The driven wheel of a pallet robot needs a rim between its gearbox hub and its tread. Take the gearbox's mounting face as zero and measure outward along the axle.

The gearbox flange, 124 mm across, ends at 14. The turning hub is 109.96 mm in diameter from 15 to 64, and its end face has six M8 threads on a 76 mm circle. A polyurethane tread, 200 mm outside, 160 inside and 60 wide, is cast on the rim by a supplier, with its middle at 48. The frame's side web stands at 87.5, and the finished wheel must come out through a 212 mm round opening in it.

Worst load is 660 kg on the wheel, with 122 N·m of drive torque. The floor is dry concrete. Treads wear out, so rims go back for a new one. Quantity: 500 a year.

Load and torque take separate paths here. The barrel slides over the 110 mm hub and carries the 6.5 kN straight into it through 25 mm of metal. The 8 mm web only has to pass the torque: 122 N·m at a 38 mm radius is 3.2 kN, shared by six M8 screws.

I turn it from 6061-T6 bar, with the tread's seat and the hub's register cut in one chucking so that they run true to each other. The screw holes are drilled afterwards.

The barrel starts at 18, which leaves 4 mm to the gearbox flange. The outer face has a recess 130 mm wide and 8 mm deep, so the screw heads end level with the rim at 80, well short of the side web. A lip 2 mm high at the outer edge gives the cast tread a shoulder to end against. The 40 mm hole in the web saves some weight.

The model, in OpenSCAD:

```openscad
// Wheel rim.

$fn = 192;

CLEAR = 9;  // ISO 273 clearance hole for M8

WHEEL_W = 60;
RIM_D = 160;
RIM_RECESS = 130;
RIM_BORE = 40;
RIM_LIP = 2;
HUB_D = 110;
HUB_FACE = 64;
HUB_PCD = 76;
WHEEL_IN = 18;
RIM_WEB = 8;
CHAMFER = 1;

seat = WHEEL_IN + WHEEL_W;
out = seat + RIM_LIP;
web = HUB_FACE + RIM_WEB;
eps = 0.01;

// A pattern of holes.
module bolt_circle(d, count, start = 0) {
    for (k = [0 : count - 1])
        rotate(start + k * 360 / count)
            translate([d / 2, 0])
                children();
}

// Half section (radius, z) of the rim.
module section() {
    polygon([
        [HUB_D / 2 + CHAMFER, WHEEL_IN],
        [RIM_D / 2 - CHAMFER, WHEEL_IN],
        [RIM_D / 2, WHEEL_IN + CHAMFER],
        [RIM_D / 2, seat],
        [RIM_D / 2 + RIM_LIP, seat],
        [RIM_D / 2 + RIM_LIP, out - CHAMFER],
        [RIM_D / 2 + RIM_LIP - CHAMFER, out],
        [RIM_RECESS / 2 + CHAMFER, out],
        [RIM_RECESS / 2, out - CHAMFER],
        [RIM_RECESS / 2, web],
        [RIM_BORE / 2, web],
        [RIM_BORE / 2, HUB_FACE],
        [HUB_D / 2, HUB_FACE],
        [HUB_D / 2, WHEEL_IN + CHAMFER]
    ]);
}

module rim() {
    difference() {
        rotate_extrude()
            section();
        translate([0, 0, HUB_FACE - eps])
            bolt_circle(HUB_PCD, 6)
                cylinder(d = CLEAR, h = RIM_WEB + 2 * eps);
    }
}

rim();
```
